- Closes one open side of a tin robot's head. The same part should fit left and right.
- The opening is the edge of a 0.2 mm strip: 8.2 mm deep front to back, 10.2 mm high, with its corners rounded to 0.8 mm.
- Two tongues, 2.2 mm wide and 0.2 mm thick, stand out from that edge at the middle of the front and of the back, 5.0 mm below the roof. They are folded over this part and should not stand proud.
- The folded tongues lie with their outer face 0.7 mm from the edge.
- A raised arm swings past 5.7 mm outside the edge.
- Seen from the side, the head should have an ear and some shape in relief, not only print.
- Light finger contact, dry rooms.
- 60,000 a year.

Relief and a flush closure can both come from one shallow draw. The part is a pan of 0.2 mm lacquered DC01, blanked, drawn and trimmed at the rim. It is 0.7 mm deep, which matches the tongues' outer face.

The front and rear edges are notched where the tongues pass. Next to each notch a recess one sheet deep takes the folded end flush.

For shape, the panel steps in near the roof: over the top 1.3 mm it stands only 0.35 mm out, then slopes to full depth by 2.0 mm. The ear is a round boss, 3.6 mm across at its base and 0.35 mm high, with soft edges that suit thin printed sheet. At about 1 mm from the opening's edge, it is far inside the arm's path.

The panel is the same front and rear, so one set of tools makes both sides.

The model, in CadQuery:

```python
"""Head side, lying on its rim: x runs front to back, y up with the roof at 0, z outward from the opening's edge."""

import math

import cadquery as cq

tin = 0.2  # coloured shells
fold_r = 0.2  # inside a folded tab
tab_w = 2.2
tab_play = 0.15  # round a tab in its notch or slot
slot_r = 0.1
side_lap = 0.6  # flat of a tab on a side panel
recess_ramp = 0.3  # the side panels take their tabs flush
head_depth, head_r = 8.2, 0.8
chin_z, roof_z = 36.7, 46.9
head_side_h, head_side_edge, head_side_corner = 0.7, 0.6, 1.2
temple_from, temple_to, temple_h, temple_r = 2.0, 1.3, 0.35, 0.7  # the ledge where a side panel steps in, from the roof
head_tab_z = 41.9
ear_z, ear_d, ear_top_d, ear_h, ear_r = 41.3, 3.6, 2.6, 0.35, 0.8
tab_gap = tab_w + 2 * tab_play


def tab_r(lap):
    return min(lap - 0.1, tab_w / 2 - 0.1)


def upper_edge(edge):
    """Whether an edge lies between a form's top faces and its walls."""
    c = edge.Center()
    across_temple = abs(c.x) < 0.01 and -temple_from - 0.5 < c.y < -temple_to + 0.5
    return c.z > 0.1 and not across_temple


def notches(seats):
    """Where tabs pass the edge of a panel."""
    return (
        cq.Workplane("XY")
        .pushPoints(seats)
        .rect(2 * (tin + tab_play), tab_gap)
        .extrude(head_side_h)
        .edges("|Z")
        .fillet(slot_r)
    )


def recess(place, top):
    """A pressed seat, one sheet deep, for a folded tab."""
    reach = tin + fold_r + side_lap + 0.1
    sections = []
    for depth, spread in ((tin, 0), (-tin, 2 * recess_ramp)):
        section = (
            cq.Sketch()
            .rect(2 * (reach + spread), tab_gap + 2 * spread)
            .vertices()
            .fillet(tab_r(side_lap) + spread)
        )
        sections.append(section.moved(cq.Location(cq.Vector(0, 0, -depth))))
    return cq.Workplane("XY").placeSketch(*sections).loft().translate((place[0], place[1], top))


head_h = roof_z - chin_z
head_seats = [(way * head_depth / 2, head_tab_z - roof_z) for way in (1, -1)]  # (x, y) from the middle of the roof


def temple_form(inset):
    """The front view, run through from front to back."""
    # an even inset moves both bends of the ledge by the same step
    shift = inset * math.tan(math.atan2(head_side_h - temple_h, temple_from - temple_to) / 2)
    low = (-temple_to - shift, temple_h - inset)
    high = (-temple_from - shift, head_side_h - inset)
    front_view = [
        (head_r, -head_depth),
        (head_r, low[1]),
        low,
        high,
        (-head_h - head_r, high[1]),
        (-head_h - head_r, -head_depth),
    ]
    return (
        cq.Workplane("YZ")
        .workplane(offset=-head_depth)
        .polyline(front_view)
        .close()
        .extrude(2 * head_depth)
        .edges(cq.selectors.NearestToPointSelector((0, *low)))
        .fillet(temple_r + inset)
        .edges(cq.selectors.NearestToPointSelector((0, *high)))
        .fillet(temple_r + tin - inset)
    )


def head_side_form(inset=0):
    top = head_side_h - inset
    above_rim = cq.Workplane("XY").box(
        2 * head_depth, 4 * head_h, 2 * head_side_h, centered=(True, True, False)
    )
    ear = cq.Solid.makeCone(
        ear_d / 2, ear_top_d / 2, ear_h, cq.Vector(0, ear_z - roof_z, top), cq.Vector(0, 0, 1)
    )
    form = (
        cq.Workplane("XY", origin=(0, -head_h / 2, top))
        .rect(head_depth - 2 * inset, head_h - 2 * inset)
        .extrude(-2 * head_side_h)
        .edges("|Z")
        .fillet(head_side_corner - inset)
        .intersect(temple_form(inset))
        .edges()
        .filter(upper_edge)
        .fillet(head_side_edge - inset)
        .intersect(above_rim)
        .union(cq.Workplane(obj=ear))
        .edges(">Z")
        .fillet(ear_r - inset)
    )
    for place in head_seats:
        form = form.cut(recess(place, top))
    return form


side = head_side_form().cut(head_side_form(tin)).cut(notches(head_seats))

result = side
```
